- Endless track for one side of a 3.4 kg robot that carries 1 kg more and steers by skidding.
- Datum: the wheels' middle plane.
- Wheels: two, axles 155 mm apart and not adjustable. Rims are 59 mm in radius at the middle and 22 mm wide, crowned to a radius of 116 mm across.
- Studs: 16 evenly spaced on each wheel, 7.6 mm at the foot, tapering to a rounded tip, 6.5 mm high. Those of one wheel drive the track; both sets must guide it.
- Pull: 25 N peak. The pitch must not stretch under it.
- Room: a lever sweeps past 34 mm outboard of the datum.
- Ground: concrete, rubble, mud and wet floors. Turning on a hard floor should take little force.
- Fitted by hand together with both wheels.
- 200 a year.

Rubber alone would stretch and climb off the studs. I press and cure natural rubber round two woven polyester tapes, 6 x 0.4 mm, one on each side of the holes. They set the pitch line at a radius of 60.8 mm, so 16 studs give a pitch of 23.9 mm.

The straight runs take 13 more pitches: 310.6 mm for 310 mm of path. So there are 29 holes, and the spare 0.6 mm lets the top run arch instead of needing a tensioner. The holes are 9.5 mm, 0.95 mm clear all round a stud's foot. The tapes' edges just show in them, about 1 mm clear of the studs.

The belt is 48 mm wide, 3 mm thick and crowned. Each lug has a middle bar 21 mm wide and 4 mm high, with lower wings swept to the edges. On a hard floor the wings stay clear, which eases turning; in mud they grip too. Midway between two bars the belt bends up round the rim and the wheel comes down on a stud: its tip reaches 65.5 mm from the axle, the bars beside it only 65.0 mm down. The tips are round and lie within the bars' width, so turning stays easy, but concrete will wear them by about 0.5 mm before the bars take over.

The model, in build123d:

```python
"""Track."""

import functools
import math
from build123d import *

SIDES = ENDS = (1, -1)  # left and right; front and rear
WHEELBASE = 155
WHEEL_R, BELT_T, LUG_H = 59, 3, 4
AXLE_X, AXLE_Z = WHEELBASE / 2, WHEEL_R + BELT_T + LUG_H
TRACK_W = 48
TRACK_CROWN = 2.5
ARCH = 9  # degrees at which the top run leaves the wheels
TRACK_HOLES, TRACK_HOLE_D = 29, 9.5
PLY_W, PLY_T, PLY_Y = 6, 0.4, 7.5  # a fabric band on the track's pitch line, along either side of its holes
LUG_BAR, LUG_SWEEP, LUG_ROOT, LUG_TOP, LUG_TIP_H = 21, 14, 5, 3, 2.5
STUDS = 16
CROWN_R = ((TRACK_W / 2) ** 2 + TRACK_CROWN**2) / (2 * TRACK_CROWN)
ARCH_R = AXLE_X / math.sin(math.radians(ARCH))
ARCH_L = 2 * math.radians(ARCH) * ARCH_R
TRACK_PITCH = (WHEELBASE + ARCH_L) / (TRACK_HOLES - STUDS)
PITCH_R = STUDS * TRACK_PITCH / math.tau


def polar(r, angle):
    return r * math.cos(math.radians(angle)), r * math.sin(math.radians(angle))


def crown(y):
    """How far the track and the rim fall away at y from their middle."""
    return CROWN_R - math.sqrt(CROWN_R**2 - y**2)


def station(run):
    """A frame on the track, so far along its pitch line from the front: its origin a wheel's radius inside the belt, z outward, y to the left."""
    wrap, arch = math.radians(90 - ARCH) * PITCH_R, ARCH_L + 2 * math.radians(ARCH) * PITCH_R
    quarter, length = math.pi / 2 * PITCH_R, TRACK_HOLES * TRACK_PITCH
    run = (run + quarter) % length - quarter
    if run <= wrap:
        x, z, angle = AXLE_X, 0, math.degrees(run / PITCH_R)
    elif run <= wrap + arch:
        angle = 90 - ARCH + 2 * ARCH * (run - wrap) / arch
        x, z = polar(ARCH_R, angle)
        z -= ARCH_R * math.cos(math.radians(ARCH))
    elif run <= 2 * wrap + arch + quarter:
        x, z, angle = -AXLE_X, 0, 90 + ARCH + math.degrees((run - wrap - arch) / PITCH_R)
    else:
        x, z, angle = -AXLE_X + run - 2 * wrap - arch - quarter, 0, 270
    return Pos(x, 0, z) * Rot(0, 90 - angle, 0)


HOLE_RUNS = [(k + 0.5) * TRACK_PITCH for k in range(TRACK_HOLES)]


def belt_section(inner, outer):
    with BuildSketch() as sketch:
        with BuildLine():
            arcs = [ThreePointArc((r - TRACK_CROWN, -TRACK_W / 2), (r, 0), (r - TRACK_CROWN, TRACK_W / 2)) for r in (inner, outer)]
            Line(arcs[0] @ 0, arcs[1] @ 0)
            Line(arcs[0] @ 1, arcs[1] @ 1)
        make_face()
    return sketch.sketch


def belt(section):
    """A plain band: round the front wheel, over the arch, round the rear wheel and along the floor."""
    across = (0, -1, 0)
    at = lambda x, angle: Pos(x, 0, 0) * Rot(0, -angle, 0) * section
    with BuildPart() as band:
        revolve(at(AXLE_X, -90), Axis((AXLE_X, 0, 0), across), 180 - ARCH)
        revolve(at(AXLE_X, 90 - ARCH), Axis((0, 0, -ARCH_R * math.cos(math.radians(ARCH))), across), 2 * ARCH)
        revolve(at(-AXLE_X, 90 + ARCH), Axis((-AXLE_X, 0, 0), across), 180 - ARCH)
        extrude(at(-AXLE_X, 270), WHEELBASE, dir=(1, 0, 0))
    return band.part


def lug(run):
    """A chevron: a bar across the middle, and two wings that sweep to the edges."""
    sections = []
    for y in (-TRACK_W / 2 + 0.5, -LUG_BAR / 2, LUG_BAR / 2, TRACK_W / 2 - 0.5):
        wing, face = abs(y) > LUG_BAR / 2, WHEEL_R + BELT_T - crown(y)
        foot, top = face - BELT_T / 2, face + LUG_TIP_H if wing else AXLE_Z
        outline = [(-LUG_ROOT / 2, y, foot), (LUG_ROOT / 2, y, foot), (LUG_TOP / 2, y, top), (-LUG_TOP / 2, y, top)]
        sections.append(station(run - LUG_SWEEP * wing) * Wire.make_polygon(outline))
    return Solid.make_loft(sections, ruled=True)


@functools.cache
def track_body():
    with BuildPart() as track:
        add(belt(belt_section(WHEEL_R, WHEEL_R + BELT_T)))
        add([lug(run + TRACK_PITCH / 2) for run in HOLE_RUNS])
        with Locations(*[station(run) * Pos(0, 0, WHEEL_R) for run in HOLE_RUNS]):
            Cylinder(TRACK_HOLE_D / 2, 3 * BELT_T, mode=Mode.SUBTRACT)
    return track.part.fix()


def make_track_ply():
    """The track bends about this fabric, so its holes keep the studs' pitch round the wheels and under pull."""
    with BuildSketch() as section, Locations((PITCH_R, 0)):
        Rectangle(PLY_T, PLY_W)
    return belt(section.sketch)


def track_plies():
    return [Pos(0, s * PLY_Y, 0) * make_track_ply() for s in SIDES]


with BuildPart() as track:
    add(track_body())
    add(track_plies(), mode=Mode.SUBTRACT)

result = track.part.fix()
```
